Inside a robot's wrist, a drive tube of 30 mm diameter runs at up to 5,300 rpm through the neck of an aluminium casting. Its bearing needs a seat there.

Datum is the neck's rear face, z forward. The neck has an 85 mm bore, because a bevel gear 83.5 mm across is put in through it together with the tube. The bearing is 30 × 55 × 13 mm and must lie from z = 16 to 29, where the gear's hub meets its inner ring. The gear's teeth start beyond z = 65.

Behind the neck is a reducer's output flange with a recess 85.16 mm in diameter and 4 mm deep. Neck and flange must be centred on each other. Gear forces are a few hundred newtons. The wrist can reach 70 °C, and nothing may come loose. One per robot, 60 a year.

The gear needs an 85 mm way in and the bearing a 55 mm seat, so a ring has to fill the difference after the gear has passed. I turn it from 42CrMo4 tube and grind the fits.

Steel in aluminium loosens as it warms. The outside is 85.09 mm, a grip of 0.09 mm. At 70 °C, 50 K above the shop, the bore outgrows the bush by 85 × 11×10⁻⁶ × 50 = 0.05 mm. About half the grip is left.

The bush runs from z = −3.5 to 29. The 3.5 mm that stands out enters the reducer's recess, so one ground diameter centres both neighbours. The recess is 4 mm deep, and a bush that stood out as far could touch its floor before neck and flange meet; this one stays 0.5 mm clear. The bearing's seat is 13 mm deep and ground to 55.00 mm. Behind it the bore narrows to 48 mm. That leaves a 3.5 mm shoulder for the ring and 9 mm all round the tube.

The neck makes the press on the outer ring. It is 144 mm outside and squeezes the bush with about 24 N/mm², and the seat closes by 2 × 24 × 85² / (85² − 55²) / 210,000 × 55 = 0.02 mm. So the seat measures 54.98 mm in the neck, a light press; at 70 °C about 0.01 mm of it is left. A seat ground to 54.98 mm would double the press to 0.04 mm and take up the bearing's play.

The part in CadQuery (millimetres):

```python
"""Neck bush."""

import cadquery as cq

LEAD = 0.5
CARTRIDGE_D = 85
SHRINK = 0.09
NECK_BUSH = [(48, -3.5), (CARTRIDGE_D + SHRINK, -3.5), (CARTRIDGE_D + SHRINK, 29), (55, 29), (55, 16), (48, 16)]  # the neck's grip closes the seat to 54.98

bush = (
    cq.Workplane("XZ")
    .polyline([(d / 2, z) for d, z in NECK_BUSH])
    .close()
    .revolve(360, (0, 0, 0), (0, 1, 0))
)

# the square outside corners are chamfered, the seat's inside corner stays sharp
seat_d, seat_z = NECK_BUSH[4]
bush = (
    bush.edges("%CIRCLE")
    .filter(lambda e: abs(e.radius() - seat_d / 2) > 0.01 or abs(e.Center().z - seat_z) > 0.01)
    .chamfer(LEAD)
)

result = bush
```
